- Carries six hydraulic couplings at the side of a moving lift carriage, where steel pipes meet hanging hoses.
- Datum: the centre of the end face of a horizontal steel bar, 20 x 60 high, which is the only support.
- Couplings are welded to the outer face. Each foot is 34 wide and 26 high.
- Five feet are centred 105, 55 and 5 ahead of the datum and 45 and 95 behind it, with their tops 90 above it. The sixth is 145 behind, with its top 30 above.
- A cable clip with one M5 screw faces rearward, behind the last coupling and 5 below the datum.
- Loads: hose weight, a 2 kg valve, and spanner torque on M24 union nuts.
- Hot, oily, shaken by blows.
- 6 a year.

Six coupling feet and one bar end have to meet on one weldable plate. From the first foot to the last is 250 + 34 = 284, so a length of 300 leaves 8 at each end for the weld. The height of 120 runs from the underside of the bar to the top of the upper feet.

S355 plate 20 thick is as thick as the bar that carries it. It stays stiff when a union nut is tightened at the far end, and it leaves room for a thread in its edge. The M5 hole for the cable clip is tapped 12 deep into the rear edge, at mid-thickness and 25 above the plate's underside.

The outline is profile cut with corners of radius 8. There are no holes through the face, because the couplings are welded on and oil passes outside the plate.

The part in CadQuery (millimetres):

```python
"""Pipe bulkhead. The origin is the centre of the face that meets the bar, 20 behind the datum and 30 above it; x runs rearward, y up and z outward."""

from math import radians, tan
import cadquery as cq

PITCH = {3: 0.5, 5: 0.8, 6: 1, 8: 1.25, 10: 1.5, 12: 1.75, 16: 2, 20: 2.5, 24: 3, 30: 3.5}
BAR_Z = 1915
BAR_H = 60
BAR_T = 20
BULKHEAD_L = 300
BULKHEAD_CLIP_Z = 1940


def blind_threads(body, d, depth, *places):
    """Tapped holes that go down z from each place, with the tap drill's run-out and point."""
    pitch = PITCH[d]
    core, floor = d - pitch, -depth - 3 * pitch
    cutter = (
        cq.Workplane("XZ")
        .polyline([
            (0, 0),
            (d / 2, 0),
            (d / 2, -depth),
            (core / 2, -depth),
            (core / 2, floor),
            (0, floor - core / 2 / tan(radians(59))),
        ])
        .close()
        .revolve(360, (0, 0, 0), (0, 1, 0))
    )
    for place in places:
        body = body.cut(cq.Workplane(obj=cutter.val().moved(place.location)))
    return body


BULKHEAD_CLIP = cq.Plane(
    origin=(BULKHEAD_L / 2, BULKHEAD_CLIP_Z - BAR_Z - BAR_H, BAR_T / 2),
    xDir=(0, 0, -1),
    normal=(1, 0, 0),
)

bulkhead = (
    cq.Workplane("XY")
    .rect(BULKHEAD_L, 2 * BAR_H)
    .extrude(BAR_T)
    .edges("|Z")
    .fillet(8)
)
bulkhead = blind_threads(bulkhead, 5, 12, BULKHEAD_CLIP)

result = bulkhead
```
